This is the curved front wall of a round floor robot. It moves 4 mm rearward on touch and must survive 0.13 J against a table leg, indoors.

Heights run from the robot's top toward the floor. Angles are about its centre, with 180 degrees at the nose. A cap is joined at height 9 and a strip at 56.3; both end at x = 14 mm behind centre. The strip's six screws, 2.2 mm thread-forming, stand at radius 159.5 and 89, 126, 171, 189, 234 and 271 degrees. The fixed body behind the screws reaches radius 152.5. Stay inside radius 170.

A 1 mm dark film covers heights 25 to 53 from 96.5 to 263.5 degrees, on radius 163.7. Six sensors look out through it at 121, 142, 168, 192, 218 and 239 degrees, each needing 5 mm of width from height 32 to 45. Two receivers at the nose look out at height 31.5, parted on the centre line. Yearly need: 100,000.

A long thin arc with openings on three sides suits ABS and injection moulding, with slides.

The wall is 3.2 mm thick at the strip and thins by draft to 2.2 mm at the cap. Its outside is at radius 165. The recess for the film leaves 1.6 to 1.9 mm behind it, so five upright ribs, 2.4 mm wide, stiffen the arc between the openings.

The sensor openings are 12 x 16.5 mm. I don't draw each along its own radius, since that would need six slides. Four open straight forward and one to each side, so three slides make them all and the recess too. The receivers get two openings 9 mm high, with a 3.1 mm bar between them that continues their partition.

Screw bosses are 5.4 mm across and joined to the wall by short webs. They reach in to radius 156.8, which at full travel still clears the body at the nose.

The part in build123d (millimetres):

```python
"""Bumper."""

from functools import cache
from math import cos, radians, sin, tan
from build123d import *

DRAFT = 0.6
SMALL_PILOT = 1.75
SMALL_BOSS = 5.4
BUMPER_R = 165
BUMPER_END_X = 14
BAND_Z = (9, 56.3)
BAND_WALL = 3.2
BAND_RIBS = (116, 136, 180, 224, 244)
STRIP_SCREW_R, STRIP_SCREW_ANGLES = 159.5, (89, 126, 171, 189, 234, 271)
WINDOW_R = 163.7
WINDOW_Z = (25, 53)
WINDOW_ANGLE = 96.5
EYE_ANGLES = (121, 142, 168, 192, 218, 239)
BEACON_Z = 31.5


def polar(r, angle, about=(0, 0)):
    return about[0] + r * cos(radians(angle)), about[1] + r * sin(radians(angle))


def rect(x0, x1, y0, y1, r=0):
    with BuildSketch() as sketch:
        with Locations(((x0 + x1) / 2, (y0 + y1) / 2)):
            Rectangle(abs(x1 - x0), abs(y1 - y0))
        if r:
            fillet(sketch.vertices(), r)
    return sketch.sketch


def discs(d, *places):
    with BuildSketch() as sketch:
        with Locations(*(places or [(0, 0)])):
            Circle(d / 2)
    return sketch.sketch


def outline(*points, r=0):
    """A polygon through the points, whichever way round they run."""
    area = sum(a[0] * b[1] - b[0] * a[1] for a, b in zip(points, points[1:] + points[:1]))
    with BuildSketch() as sketch:
        Polygon(*(points if area > 0 else points[::-1]), align=None)
        if r:
            fillet(sketch.vertices(), r)
    return sketch.sketch


def prism(sketch, z0, z1, taper=DRAFT, on=Plane.XY):
    """The sketch extruded from z0 to z1, with draft: it has its size at z0 and narrows toward z1."""
    start, way = on.offset(z0), on.z_dir * (1 if z1 > z0 else -1)
    solids = extrude((start * sketch).faces(), amount=abs(z1 - z0), dir=way, mode=Mode.PRIVATE).solids()
    if taper:
        solids = [s.draft([f for f in s.faces() if abs(f.normal_at().dot(way)) < 0.01], Plane(start.origin, z_dir=way), taper) for s in solids]
    return Part(list(solids))


def pocket(*sizes, **more):
    add(prism(*sizes, **more), mode=Mode.SUBTRACT)


def cored(d, places, mouth, floor):
    """Holes with draft, d across in the middle of their first 8 mm."""
    pocket(discs(d + lean(8), *places), mouth, floor)


def turned(*profile, at=(0, 0), arc=360, start=0):
    """A body of revolution about z through points (r, z); a third number rounds that corner."""
    with BuildSketch(Plane.XZ) as section:
        add(outline(*(p[:2] for p in profile)))
        for p in (p for p in profile if len(p) > 2):
            fillet(section.vertices().sort_by_distance((p[0], p[1], 0))[0], p[2])
    return Pos(*at) * Rot(0, 0, start) * revolve(section.sketch, Axis.Z, arc, mode=Mode.PRIVATE)


def across(profile, y0, y1):
    """A section drawn in x and z, extruded along y."""
    return prism(profile, -y0, -y1, 0, on=Plane.XZ)


def cut(*solids):
    add(list(solids), mode=Mode.SUBTRACT)


def keep(solid):
    add(solid, mode=Mode.INTERSECT)


def lean(height):
    return height * tan(radians(DRAFT))


def radial(angle, r, z=0):
    """A plane that faces outward at that angle; its x runs round the rim and its y up."""
    return Plane((*polar(r, angle), z), x_dir=(*polar(1, angle + 90), 0), z_dir=(*polar(1, angle), 0))


def on_rim(angle, r):
    """A level place on the rim whose x points outward."""
    return Location((*polar(r, angle), 0), (0, 0, angle))


def bumper_end(root):
    """All that lies ahead of the bumper's two ends, which lean away from the level root."""
    return across(outline((-200, -5), (BUMPER_END_X - lean(root + 5), -5), (BUMPER_END_X, root), (BUMPER_END_X - lean(70 - root), 70), (-200, 70)), -200, 200)


def strip_screws():
    return [polar(STRIP_SCREW_R, a) for a in STRIP_SCREW_ANGLES]


def eye_window(angle, reach):
    """The opening in front of an obstacle sensor, drawn along the axis nearest to its direction."""
    way = 90 * round(angle / 90)
    offset_x, out = BUMPER_R * sin(radians(angle - way)), BUMPER_R * cos(radians(angle - way))
    return prism(rect(offset_x - 6, offset_x + 6, 30, 46.5, 2), out - 10, reach, -1, on=radial(way, 0))


def beacon_windows(reach):
    """An opening for each beacon receiver; the bar between them carries on the partition between the receivers."""
    return [prism(rect(s * 1.7, s * 10, BEACON_Z - 4.5, BEACON_Z + 4.5, 1.5), BUMPER_R - 10, reach, -1, on=radial(180, 0)) for s in (-1, 1)]


def window_recess():
    z0, z1 = WINDOW_Z
    return turned((WINDOW_R, z0 - 0.1), (WINDOW_R + 4, z0 - 0.5), (WINDOW_R + 4, z1 + 0.5), (WINDOW_R, z1 + 0.1)) & prism(rect(-200, polar(WINDOW_R, WINDOW_ANGLE)[0] + 0.2, -200, 200), 0, 70, 0)


@cache
def make_bumper():
    z0, z1 = BAND_Z
    with BuildPart() as part:
        add(turned((BUMPER_R - BAND_WALL, z1), (BUMPER_R, z1), (BUMPER_R - lean(z1 - z0), z0), (BUMPER_R - BAND_WALL + lean(z1 - z0), z0)))
        for a in STRIP_SCREW_ANGLES:
            add(on_rim(a, STRIP_SCREW_R) * prism(discs(SMALL_BOSS) + rect(0, 3.6, -1.2, 1.2), z1, 48))
        for a in BAND_RIBS:
            add(on_rim(a, BUMPER_R - BAND_WALL) * prism(rect(-2.5, 1.2, -1.2, 1.2), z1, z0 + 3))
        keep(bumper_end(z1))
        cored(SMALL_PILOT, strip_screws(), z1, 48)
        cut(window_recess(), *beacon_windows(170), *(eye_window(a, 170) for a in EYE_ANGLES))
    return part.part


result = make_bumper()
```
